The moving tube of a telescope's focuser carries a lens cell at its front and the eyepiece at its rear.

- The shoulders of the two must sit 74 mm apart; the optics depend on it.
- Both screw in with M18.5 x 0.5 male threads, 5 mm long.
- Behind its thread the front cell is 17.6 mm across and reaches 29 mm into the tube. The eyepiece's nose is 16 mm across and reaches in 7.5 mm.
- The tube slides 14.5 mm through a 20 mm bore with a felt ring that drags with 5 N. Play there should be 0.05 to 0.15 mm on the diameter.
- Its rear part is always in view, and is handled.
- Use is indoors or in fair weather, and the sliding surface must stay smooth for years.

Make 600 a year.

The two lens units fix the ends, and the bore they slide through fixes the outside, so the wall is what I have to settle.

Drawn C360 brass tube, ground to 19.9 mm, gives 0.1 mm of play. An 18 mm bore passes the 17.6 mm cell with 0.2 mm to spare each side and leaves a wall of 0.95 mm. Under the M18.5 threads 0.7 mm remains. That works only because the pitch is 0.5 mm; a coarse thread would cut most of the wall away. With 5 N along the tube, strength is no concern.

Both ends are faced square, 74 mm apart, since they are the seats for the shoulders. Each thread runs out into a relief about 1 mm long, so the shoulders pull up fully. The outer edges get a 0.2 mm chamfer, which spares the felt during assembly.

I polish the outside but leave off lacquer, which would wear through where it slides.

The model, in FreeCAD:

```python
"""Draw tube."""

import FreeCAD as App
import Part
from FreeCAD import Vector

FINE = 0.5  # pitch of the threads on tubes
RELIEF = {FINE: 1.3, 0.4: 0.9}  # width of a thread's relief groove, by pitch
PLAY = 0.1  # sliding fits, taken off the shaft
BEAD_BORE = 20
DRAW_D, DRAW_X, DRAW_END = BEAD_BORE - PLAY, -150, -76
DRAW_BORE = 18
DRAW_THREAD_D, DRAW_THREAD_LENGTH = 18.5, 5

length = DRAW_END - DRAW_X
thread_depth = DRAW_THREAD_LENGTH + RELIEF[FINE]

tube = Part.makeCylinder(DRAW_D / 2, length)
rims = [e for e in tube.Edges if isinstance(e.Curve, Part.Circle)]
tube = tube.makeChamfer(0.2, rims)

bore = Part.makeCylinder(DRAW_BORE / 2, length)
top_thread = Part.makeCylinder(
    DRAW_THREAD_D / 2, thread_depth, Vector(0, 0, length - thread_depth)
)
bottom_thread = Part.makeCylinder(DRAW_THREAD_D / 2, thread_depth)
tube = tube.cut(bore).cut(top_thread).cut(bottom_thread)

result = tube
Part.show(result)
```
